A long battery pack lies in a tube of an underwater vehicle, between two end caps. It must not rattle or hammer on the caps. A pad at each end does this.

Datum: the tube's axis and the pack's end plate.
- Tube bore: 48 mm. End plate: 46.5 mm in diameter.
- Cap: a flat ring, 32 mm inside and 48.7 outside, stops 4.5 mm from the plate.
- A 3 mm pin in the cap enters the plate 19.5 mm from the axis.
- On the opposite side the plate has a 14 mm wide notch, open to the rim. Leads pass through it while the pack slides in.
- A rod and its nut occupy the middle.
- The pack weighs 0.74 kg, and a snatch adds up to 23 N along the tube.
- The pad stays on the pack when that is drawn out. Dry air; 240 a year.

The pad has to fill a 4.5 mm gap under slight pressure and make up for differences in pack length. I cut it by laser from 6 mm self-adhesive foam sheet. The cap squeezes it by 1.5 mm, a quarter of its thickness, and the adhesive keeps it on the pack.

The outline is a ring, 46 mm outside and 31 inside. Centred, it is 1 mm clear of the tube. On the way in the plate rests on the bore, and the pad, stuck on centrally, is still 0.25 mm clear there, so it doesn't drag. Its opening matches the cap's hollow. A 4.5 mm hole lets the 3 mm pin through with play. Opposite, the ring is cut open over 14 mm, in line with the plate's notch, so that the leads pass.

About 740 mm² bear on the cap. With the tube on end, the snatch of 23 N and the pack's own weight of 7 N make 0.04 MPa there. A soft foam would be squeezed flat by that and let the pack hammer, so the order has to name the grade. Polyethylene foam goes slack under a lasting squeeze, so it is to be microcellular polyurethane foam, which hardly takes a set, and one that bears 0.04 to 0.06 MPa when squeezed by a quarter. Each pad then presses with at least 30 N, and the snatch shifts the pack by about 0.8 mm at most, less than the 1.5 mm of squeeze, so both pads keep touching.

The model, in CadQuery:

```python
"""Battery pad."""

import math
import cadquery as cq

KEY_X = 19.5
VALLEY_X, VALLEY_W = -12, 14  # the leads lie beside the cells, and pass end plate and pad through a notch
PAD_D, PAD_HOLE, PAD_T, PAD_KEY_HOLE = 46, 31, 6, 4.5  # self-adhesive foam on each end of a pack, squeezed by the cap


def notch(x, width):
    """A round-ended notch that runs outward from x."""
    return cq.Workplane("XY").center(x + math.copysign(width, x), 0).slot2D(3 * width, width)


pad = (
    cq.Workplane("XY")
    .circle(PAD_D / 2)
    .circle(PAD_HOLE / 2)
    .pushPoints([(KEY_X, 0)])
    .circle(PAD_KEY_HOLE / 2)
    .extrude(PAD_T)
    .cut(notch(VALLEY_X, VALLEY_W).extrude(PAD_T))
)

result = pad
```
